- Holds one end of an 8 kg battery pack that lies across a robot, and carries the lid that closes that end of its bay.
- Datum: x from the bay's middle, heights from the bay floor's upper face.
- The pack ends in a foot at x = 160: 12 mm long, 70 mm wide, its top 33 mm high.
- A 4 mm foam pad goes between clamp and foot, squeezed to 3 mm.
- The bay's floor has two slots, 9 × 5.5 mm, long in x, at x = 180 and 20 mm to each side of the middle.
- The lid is a flat upright plate. Its inner face is at x = 200 and its lower edge is 4.5 mm high.
- With one end open, the pack must slide out and free itself from the other clamp.
- Load: up to 62 N endwise when the brakes stop the robot without payload, plus jolts upward.
- Damp; 200 a year.

Since the pack must slide free of the far clamp, nothing may grip its foot from above. The clamp presses only endwise, through the pad. Its lip reaches 10 mm over the foot but stands 1 mm clear, to stop a jump without holding the pack back. A clearance of 0.3 mm would be too little: bending alone can put the lip 0.3 mm low, and the foot's height scatters too, so a low lip would grip the foot. 1 mm leaves 0.7 mm for the foot's scatter, and the lip still stops a jump.

One strip of 2 mm S235, 64 mm wide, makes all of it with three bends: lip, upright, base and toe. The forces are small; 2 mm gives a firm base and welds well to the lid.

The upright's face stands at x = 163, which leaves the pad its 3 mm. Two M5 clinch nuts in the base take screws from under the bay, so no loose nut is needed inside. The slots let the clamp be pushed against the pad before tightening.

The toe rises to 18 mm with its face at x = 200, where the lid overlaps it by 13.5 mm for welding. Clamp and lid then come out as one piece. Zinc plating follows the welding.

The part in CadQuery (millimetres):

```python
"""Battery clamp. Its pad presses the pack's foot endwise and its lip stands just clear above it, so the far clamp lets go when the near one is out.
Z is counted from the ground: the bay floor's upper face is at z = 131."""

import cadquery as cq

SIDES = (1, -1)
CLINCH = {4: (5.4, 7.9), 5: (6.4, 8.7)}  # self-clinching nuts: shank, body
BAY_Z = 127
BAY_T = 4
BATTERY = (296, 159, 110)
BATTERY_FOOT = (12, 70, 30)
BATTERY_SLIDE = (290, 24, 3)
BATTERY_PAD_FITTED = 3
BATTERY_Z = BAY_Z + BAY_T + BATTERY_SLIDE[2]
CLAMP_W = 64
CLAMP_T = 2
CLAMP_TOE = 18
CLAMP_LIP = 14
CLAMP_SCREW = (180, 20)
CLAMP_PLAY = 1  # takes up the scatter of the bends and of the foot's height
CLAMP_X = BATTERY[0] / 2 + BATTERY_FOOT[0] + BATTERY_PAD_FITTED
LID_X = 200

t, floor = CLAMP_T, BAY_Z + BAY_T
x, top = CLAMP_X, BATTERY_Z + BATTERY_FOOT[2] + CLAMP_PLAY
lip = x + t / 2 - CLAMP_LIP

# bent sheet: lip, upright, foot and toe
clamp = (
    cq.Workplane("XZ")
    .polyline([
        (lip, top + t),
        (x + t, top + t),
        (x + t, floor + t),
        (LID_X - t, floor + t),
        (LID_X - t, floor + CLAMP_TOE),
        (LID_X, floor + CLAMP_TOE),
        (LID_X, floor),
        (x, floor),
        (x, top),
        (lip, top),
    ])
    .close()
    .extrude(CLAMP_W / 2, both=True)
)

# bends: inner radius t, outer radius 2 t
inner = [(x, top), (x + t, floor + t), (LID_X - t, floor + t)]
outer = [(x + t, top + t), (x, floor), (LID_X, floor)]
for corners, r in ((inner, t), (outer, 2 * t)):
    for cx, cz in corners:
        clamp = clamp.edges(cq.selectors.NearestToPointSelector((cx, 0, cz))).fillet(r)

holes = (
    cq.Workplane("XY", origin=(0, 0, floor))
    .pushPoints([(CLAMP_SCREW[0], e * CLAMP_SCREW[1]) for e in SIDES])
    .circle(CLINCH[5][0] / 2)
    .extrude(t)
)

result = clamp.cut(holes)
```
